- Carries the right edge of a loader's tilting cab and takes its front hold-down bolt.
- Datum: inner face of the frame's right side plate; heights from that plate's top edge, lengths from the cab bolt.
- The cab's flat floor rests level with the top edge. Its M16 bolt comes down 52 mm in from the side plate, into a 38 mm square nut plate welded below.
- The side plate offers M12 clearance holes 85 mm below its top edge, at 38 mm ahead of the cab bolt and 328 and 685 mm behind it.
- A footwell hangs 102 mm in from the side plate.
- Assemblies up to 856 mm wide go down between the side plates (910 mm apart) first, and must come out again for overhaul.
- Roll-over pulls the cab bolt up with 13 kN.
- Ten a year.

Anything fixed that reaches 52 mm inward on both sides would leave only 806 mm for assemblies 856 mm wide. So this piece must come off: it is an angle, bolted to the side plate with three M12 bolts.

I laser-cut it from 10 mm S355 and fold it once on a 16 mm inner radius. The shelf is 72 mm wide, which holds the nut plate and stays 30 mm clear of the footwell. The upright leg is 120 mm high, to take in the bolt line, and the ledge is 790 mm long to span all three bolts.

The roll-over pull bends the corner with 13 kN x 47 mm = 610 N m. Spread over about 130 mm of length, that is some 280 MPa against a yield of 355. The nearest M12 stands only 38 mm along from the cab bolt, so the pull goes straight into the frame.

The part in FreeCAD (millimetres):

```python
"""Right ledge, drawn where it lies in the machine: x points to the machine's left from its middle, y to its rear, z up.

The side plate's inner face is at x = -455 and its top edge at z = 845; the cab bolt is at y = -300.
"""

import math
import FreeCAD as App
import Part
from FreeCAD import Vector

BEND_R = 16
CLEAR = {3: 3.4, 4: 4.5, 5: 5.5, 6: 6.6, 8: 9, 10: 11, 12: 13.5, 16: 17.5}
RIGHT = -1
REAR = Vector(0, 1, 0)
TUB = 455
SILL_Z = 845
LEDGE_BOLTS = [(y, 760) for y in (-338, 28, 385)]
LEDGE_SPAN = (-370, 420)
LEDGE_T = 10
LEDGE_WIDE = 72
CAB_BOLT = (403, -300)


def polar(centre, radius, angle):
    return centre[0] + radius * math.cos(math.radians(angle)), centre[1] + radius * math.sin(math.radians(angle))


def bores(points, normal, diameter, depth):
    """Holes that go depth to both sides of the points."""
    return [Part.makeCylinder(diameter / 2, 2 * depth, p - normal * depth, normal) for p in points]


s = RIGHT


def at(x, z):
    """A point of the section, x measured outwards from the machine's middle."""
    return Vector(s * x, LEDGE_SPAN[0], z)


outer_r = BEND_R + LEDGE_T
bend = (TUB - outer_r, SILL_Z - outer_r)

section = Part.Wire([
    Part.LineSegment(at(TUB, 725), at(TUB, bend[1])).toShape(),
    Part.Arc(at(TUB, bend[1]), at(*polar(bend, outer_r, 45)), at(bend[0], SILL_Z)).toShape(),
    Part.LineSegment(at(bend[0], SILL_Z), at(TUB - LEDGE_WIDE, SILL_Z)).toShape(),
    Part.LineSegment(at(TUB - LEDGE_WIDE, SILL_Z), at(TUB - LEDGE_WIDE, SILL_Z - LEDGE_T)).toShape(),
    Part.LineSegment(at(TUB - LEDGE_WIDE, SILL_Z - LEDGE_T), at(bend[0], SILL_Z - LEDGE_T)).toShape(),
    Part.Arc(at(bend[0], SILL_Z - LEDGE_T), at(*polar(bend, BEND_R, 45)), at(TUB - LEDGE_T, bend[1])).toShape(),
    Part.LineSegment(at(TUB - LEDGE_T, bend[1]), at(TUB - LEDGE_T, 725)).toShape(),
    Part.LineSegment(at(TUB - LEDGE_T, 725), at(TUB, 725)).toShape(),
])

angle = Part.Face(section).extrude(REAR * (LEDGE_SPAN[1] - LEDGE_SPAN[0]))
angle = angle.cut(bores([Vector(s * TUB, y, z) for y, z in LEDGE_BOLTS], Vector(1, 0, 0), CLEAR[12], LEDGE_T))
angle = angle.cut(bores([Vector(s * CAB_BOLT[0], CAB_BOLT[1], SILL_Z)], Vector(0, 0, 1), CLEAR[16], LEDGE_T))

result = angle
Part.show(result)
```
